A vertical push rod lifts the castors of a glass table through a cross tube of the frame. Please design the bush that guides the rod there.

Heights count from the tube's top face.

- Cross tube: 60 high, walls of 4, with a hole of 38 through both.
- Rod: bright stainless bar, 30 in diameter, stroke 100 at 100 mm/s. Its upper end stands 46 below the datum when down, and 54 above when up.
- Above: table rollers pass at 58.
- Below: the raised castor frame comes up to 68 below the datum.

Someone sliding glass pushes the raised castors sideways with up to 150 N, at 177 above the datum. The rod's other bearing is in its cylinder, 517 below. Count on some glass dust, and about a dozen lifts an hour.

Each line has four such rods, and we build 20 lines a year: 80 bushes.

When the castors are down, the rod reaches only 14 into the cross tube. A short bush in the upper wall would lose it at every stroke. This one runs the full 60, flush with the lower face, so the rod never leaves it. It also sits in both walls, which keeps it square.

Stainless steel tends to seize on steel, so the bush is bronze CuSn12. The side load is small: 150 x 694 / 489 = 213 N at the bush's middle, or 213 / (30 x 64) = 0.11 N/mm2 over the bore.

The bore is 30.1, which leaves the rod 0.1, or about half that once the bush is pressed in. The outside is 38.06 for a press fit in the holes of 38. A sharp lower edge would be 0.06 too wide to start in either hole, so that edge has a chamfer 1 long, down to 37.5 across, which still leaves 3 of the lower wall's 4 to grip it. A flange 44 across and 4 thick stops the bush at the right depth and keeps the sinking rod from dragging it down. It stays far below the rollers.

Bore and seat are turned in one chucking, so they run true to each other. At 80 a year that needs no tooling.

The part in CadQuery (millimetres):

```python
"""Push rod bush."""

import cadquery as cq

LEG = (60, 60, 4)
PRESS = 0.03
GUIDE_D = 30
BUSH_D = 38
BUSH_FLANGE = 4
LEAD_D, LEAD_LONG = 37.5, 1  # chamfer that starts the bush in each hole

bore = GUIDE_D
seat = BUSH_D
length = LEG[1]
flange = BUSH_FLANGE

outside = seat + 2 * PRESS
piece = (
    cq.Workplane("XZ")
    .polyline([(0, -length), (LEAD_D / 2, -length), (outside / 2, LEAD_LONG - length), (outside / 2, 0), (0, 0)])
    .close()
    .revolve(360, (0, 0, 0), (0, 1, 0))
    .faces(">Z")
    .workplane()
    .circle(outside / 2 + 3)
    .extrude(flange)
    .faces(">Z")
    .workplane()
    .hole(bore + 2 * 0.05)
)

result = piece
```
